- Seals a square-flanged signal connector to a cast aluminium cover, against oil mist and water jets (IP65).
- Datum: connector axis. Flange: 38.1 square. Its rear shell, 28.5 across, passes through a 30.6 opening in the cover.
- Four round metal stops, 5 across and 1.2 high, stand on the cover on a 29.36 square. The screws run through them, and the flange comes to rest on them.
- The joint is opened only when the connector is replaced.
- Temperature: up to 100 C.
- 5,000 a year.

The stops fix the closed gap at 1.2, so thickness alone sets the squeeze. Sheet of 1.5 mm gives 0.3 / 1.5 = 20%, enough to follow a milled face without overloading a thin flange. NBR stands the oil, and a flat shape like this is die-cut from sheet.

The outside is 39.2 square with 3 mm corners, about 0.5 past the flange all round, so a slightly shifted gasket still covers it. The middle hole is 30 and clears the connector's shell by 0.75 a side.

Four holes of 5.3 drop over the stops. They locate the gasket during assembly and keep rubber from being trapped on top of a stop, which would hold the flange up. Between each of them and the middle hole 3.1 mm of rubber remains, so the seal runs unbroken inside all four screws.

CAD program (FreeCAD, mm):

```python
"""Signal gasket."""

import FreeCAD as App
import Part
from FreeCAD import Vector

GASKET_T = 1.5
STOP_D = 5
SIGNAL_SHELL = (38.1, 29.36, 31.75, 28.5, 30)  # shell 20, 1 1/4-18 UNEF


def corners(spacing):
    return [(i * spacing / 2, j * spacing / 2) for i, j in ((1, 1), (-1, 1), (-1, -1), (1, -1))]


def receptacle_gasket(shell):
    side = shell[1] + 9.8
    sheet = Part.makeBox(side, side, GASKET_T, Vector(-side / 2, -side / 2, 0))
    upright = [e for e in sheet.Edges if e.BoundBox.ZLength > GASKET_T / 2]
    sheet = sheet.makeFillet(3, upright)

    holes = [Part.makeCylinder(shell[4] / 2, GASKET_T)]
    for x, y in corners(shell[1]):
        holes.append(Part.makeCylinder(STOP_D / 2 + 0.15, GASKET_T, Vector(x, y, 0)))
    return sheet.cut(holes)


result = receptacle_gasket(SIGNAL_SHELL)
Part.show(result)
```
